- Right half of the upper body of a tracked carrier: deck, sloping shoulder and side skirt. Equipment of 120 kg stands on the deck; this half carries 600 N, and double on a jolt.
- Datum: the middle plane and the deck's top face; x is forward.
- Left half: meets this one on the middle plane.
- Hatch frame: 8 mm steel plate on the deck, its opening 882 × 306 mm with 6 mm corners, centred at x −58. Two M4 screws come down through it at x 58 and 102, 168 out.
- Nose panel slopes down 16° from x 486, and tail panel 55° from x −593. Both have upright corner facets that meet the skirt at x 388 and −456, and run straight in to 242 out at x 896 and −677.
- The track below needs cover to 414 out. The floor over it lies 148 below the deck.
- Outdoors, painted, visible seams. 60 a year.

All its neighbours are flat facets, so this half can be one sheet with two long parallel folds: 2 mm S235, laser-cut and bent, the skirt first. The edges toward the end panels and the left half are straight seams to weld and grind.

The deck runs 242 out, then the shoulder falls 119 over the next 172, about 35°. That slope sheds water and makes a deep stiff edge beside the hatch, where only 89 mm of deck is left. The skirt is 32 high and ends 3 mm below the floor over the track, which gives that floor a side to be welded to.

The hatch cut-out follows the inside of the frame, so the frame lies on sheet all round. The two M4 screws get 5.5 holes for easy alignment. The front tip of the shoulder has a 3 mm chamfer to clear the fold in the nose panel.

The model, in CadQuery:

```python
"""Right shell. Z counts up from the ground, so the deck's top face is at 563; the right side lies toward -Y."""

import math
import cadquery as cq

THIN = 2
SHEET = 3
BEND_R = 3
FIT_UP = 0.1  # gap at the seams between two blanks that are welded and ground flush
CLEAR = {3: 3.4, 4: 4.5, 5: 5.5, 6: 6.6, 8: 9, 10: 11, 12: 12.2, 16: 16.2}  # holes for screws, and for the shanks of pins
SKIRT_Z, KNEE_Z, DECK_Z = 412, 444, 563
DECK_HALF, SIDE_HALF = 242, 414
TAIL_X, DECK_REAR, SIDE_REAR = -677, -593, -456
NOSE_X, DECK_FRONT, SIDE_FRONT = 896, 486, 388
RISE, FLARE = DECK_Z - KNEE_Z, SIDE_HALF - DECK_HALF
RIM_W = 24
HATCH_X, HATCH_L, HATCH_W, HATCH_R = -58, 930, 354, 30
WINDOW_X = 80
CAP_SCREW = (22, 168)
FRAME_SINKS = [(WINDOW_X - HATCH_X + i * CAP_SCREW[0], -CAP_SCREW[1]) for i in (-1, 1)]


def polygon_face(points):
    return cq.Face.makeFromWires(cq.Wire.makePolygon(points, close=True))


def folded(facets, trims, panels, bends, t=THIN):
    """The flats and bends of a faceted sheet, as one body. facets, trims: a point and the outward normal of each facet's outside
    and of each trimming plane; panels: the neighbours in turn of each facet in this sheet; bends: the pairs of them that are
    folded. Other facets meet in a seam."""
    planes = {**facets, **trims}
    normal = {k: cq.Vector(n).normalized() for k, (at, n) in planes.items()}
    level = {k: normal[k].dot(cq.Vector(at)) - t * (k in facets) for k, (at, n) in planes.items()}
    solids, edges = [], {}
    for name, round_it in panels.items():
        back = {}
        for other in round_it:
            turn = normal[name].getAngle(normal[other])
            if (name, other) in bends or (other, name) in bends:
                gap = BEND_R * math.tan(turn / 2)
            else:
                gap = FIT_UP / 2 if other in facets else 0
            back[other] = level[other] - math.sin(turn) * gap
        corners = []
        for a, b in zip(round_it[-1:] + round_it, round_it):
            u, v, w = normal[name], normal[a], normal[b]
            corner = v.cross(w) * level[name] + w.cross(u) * back[a] + u.cross(v) * back[b]
            corners.append(corner * (1 / u.dot(v.cross(w))))
        for other, start, end in zip(round_it, corners, corners[1:] + corners[:1]):
            edges[name, other] = (start, end)
        solids.append(cq.Solid.extrudeLinear(polygon_face(corners), normal[name] * t))
    for a, b in bends:
        along = normal[a].cross(normal[b]).normalized()
        spans = [sorted(along.dot(p) for p in edges[pair]) for pair in ((a, b), (b, a))]
        ends = [max(s[0] for s in spans), min(s[1] for s in spans)]
        ends = [e + way * t * (abs(spans[0][k] - spans[1][k]) > 1e-6) for k, (e, way) in enumerate(zip(ends, (1, -1)))]  # corner relief
        start = edges[a, b][0]
        p, q = [start + along * (e - along.dot(start)) for e in ends]
        root = polygon_face([p, q, q + normal[a] * t, p + normal[a] * t])
        centre = p - normal[a] * BEND_R
        solids.append(cq.Solid.revolve(root, math.degrees(normal[a].getAngle(normal[b])), centre, centre + along))
    return cq.Workplane(obj=solids[0].fuse(*solids[1:]).clean())


def make_right_shell():
    """Half of the deck, with its shoulder and skirt. The halves are butt-welded before and behind the hatch."""
    facets = {
        "deck": ((0, 0, DECK_Z), (0, 0, 1)),
        "shoulder": ((0, -DECK_HALF, DECK_Z), (0, -RISE, FLARE)),
        "skirt": ((0, -SIDE_HALF, 0), (0, -1, 0)),
        "tail": ((TAIL_X, 0, KNEE_Z), (-RISE, 0, DECK_REAR - TAIL_X)),
        "nose": ((DECK_FRONT, 0, DECK_Z), (RISE, 0, NOSE_X - DECK_FRONT)),
        "tail side": ((TAIL_X, -DECK_HALF, 0), (-FLARE, TAIL_X - SIDE_REAR, 0)),
        "nose side": ((NOSE_X, -DECK_HALF, 0), (FLARE, SIDE_FRONT - NOSE_X, 0)),
    }
    trims = {"middle": ((0, 0, 0), (0, 1, 0)), "hem": ((0, 0, SKIRT_Z), (0, 0, -1))}
    panels = {
        "deck": ["tail", "shoulder", "nose", "middle"],
        "shoulder": ["deck", "tail", "tail side", "skirt", "nose side", "nose"],
        "skirt": ["shoulder", "tail side", "hem", "nose side"],
    }
    shell = folded(facets, trims, panels, [("deck", "shoulder"), ("shoulder", "skirt")])

    openings = (
        cq.Workplane("XY", origin=(HATCH_X, 0, DECK_Z))
        .rect(HATCH_L - 2 * RIM_W, HATCH_W - 2 * RIM_W)
        .extrude(-THIN)
        .edges("|Z")
        .fillet(HATCH_R - RIM_W)
    )
    sinks = (
        cq.Workplane("XY", origin=(HATCH_X, 0, DECK_Z))
        .pushPoints(FRAME_SINKS)
        .circle(CLEAR[5] / 2)
        .extrude(-THIN)
    )
    shell = shell.cut(openings).cut(sinks)
    return shell.edges(">X").chamfer(SHEET)  # clears the nose's fold


result = make_right_shell()
```
